We need a clamp that ties a toothed drive belt to a moving carriage. Five go into each machine, 300 a year, and the same part should serve every place.

The belt is an 8M type, 30 mm wide, with teeth every 8 mm that stand 3.4 high on a 2.5 mm back. Your part takes the toothed side. A flat metal face closes over the belt's back and is supplied by others. Four M6 screws on a 70 x 46 mm rectangle, the 70 along the belt, hold the stack together.

The largest drive pull is 1.8 kN, reversing several times a minute, and the belt's preload comes on top; allow 3 kN. The belt must not creep, because position is counted at the motor. Keep it light, as it rides on the carriage, and expect grain dust.

Friction alone would let the belt creep, so the clamp holds it by its teeth. Twelve gaps at 8 mm pitch share 3 kN, 250 N a tooth. That makes the block 96 mm long.

The ridge left between two gaps is 2.5 mm thick, 3.4 high and 31 wide. It bends at about 13 MPa. The wall outside the last gap at each end is only 1.25 mm thick, and under the same 250 N it bends at about 53 MPa. 6061-T6 aluminium yields at about 240 MPa, so it is ample and saves moving mass.

The blank is laser-cut from 12 mm plate. A groove 31 wide and 2.5 deep is then milled for the belt's back, so that the closing face bears on block and belt together. The tooth gaps are 5.5 mm slots cut 3.4 deeper. They run past the groove on both sides, which puts the cutter's round ends clear of the belt. Under them 6.1 mm of metal remains. The four 6.6 mm holes lie outside the slots, in a block 62 wide.

The model, in build123d:

```python
"""Belt clamp. Shut on a flat face, it holds the belt by its teeth."""

from build123d import *

BELT_W, BELT_T, BELT_PITCH = 30, 2.5, 8
CLAMP_HOLES, CLAMP_GROOVE = [(x, y) for x in (-35, 35) for y in (-23, 23)], BELT_W + 1
CLAMP_T, CLAMP_GAPS, TOOTH_GAP = 12, 12, (5.5, 3.4)                         # gaps for the 8M teeth: count, width and depth
CUT = Mode.SUBTRACT


def across(axis, a, b):
    return {"X": Plane.YZ.offset(min(a, b)), "Y": Plane.XZ.offset(-max(a, b)), "Z": Plane.XY.offset(min(a, b))}[axis]


def block(x0, x1, y0, y1, z0, z1, mode=Mode.ADD):
    with Locations((min(x0, x1), min(y0, y1), min(z0, z1))):
        Box(abs(x1 - x0), abs(y1 - y0), abs(z1 - z0), align=Align.MIN, mode=mode)


def rounds(axis, d, a, b, *centres, mode=Mode.ADD):
    with BuildSketch(across(axis, a, b)) as section:
        with Locations(*(centres or [(0, 0)])):
            Circle(d / 2)
    extrude(section.sketch, abs(b - a), mode=mode)


def holes(axis, d, a, b, *centres):
    rounds(axis, d, a, b, *centres, mode=CUT)


def slots(axis, d, run, a, b, *centres, turn=0):
    with BuildSketch(across(axis, a, b)) as section:
        with Locations(*centres):
            SlotCenterToCenter(run, d, rotation=turn)
    extrude(section.sketch, abs(b - a), mode=CUT)


def slab(axis, a, b, u0, u1, v0, v1, r=3, mode=Mode.ADD):
    """A rectangle with round corners."""
    with BuildSketch(across(axis, a, b)) as section:
        with Locations(((u0 + u1) / 2, (v0 + v1) / 2)):
            RectangleRounded(u1 - u0, v1 - v0, r) if r else Rectangle(u1 - u0, v1 - v0)
    extrude(section.sketch, abs(b - a), mode=mode)


CLAMP_HALF = CLAMP_GAPS * BELT_PITCH / 2

width, depth = TOOTH_GAP
with BuildPart() as p:
    slab("Z", 0, CLAMP_T, -CLAMP_HALF, CLAMP_HALF, -31, 31)
    block(-CLAMP_HALF, CLAMP_HALF, -CLAMP_GROOVE / 2, CLAMP_GROOVE / 2, 0, BELT_T, CUT)
    slots("Z", width, CLAMP_GROOVE, 0, BELT_T + depth, *[((k + 0.5) * BELT_PITCH - CLAMP_HALF, 0) for k in range(CLAMP_GAPS)], turn=90)
    holes("Z", 6.6, 0, CLAMP_T, *CLAMP_HOLES)

result = p.part
```
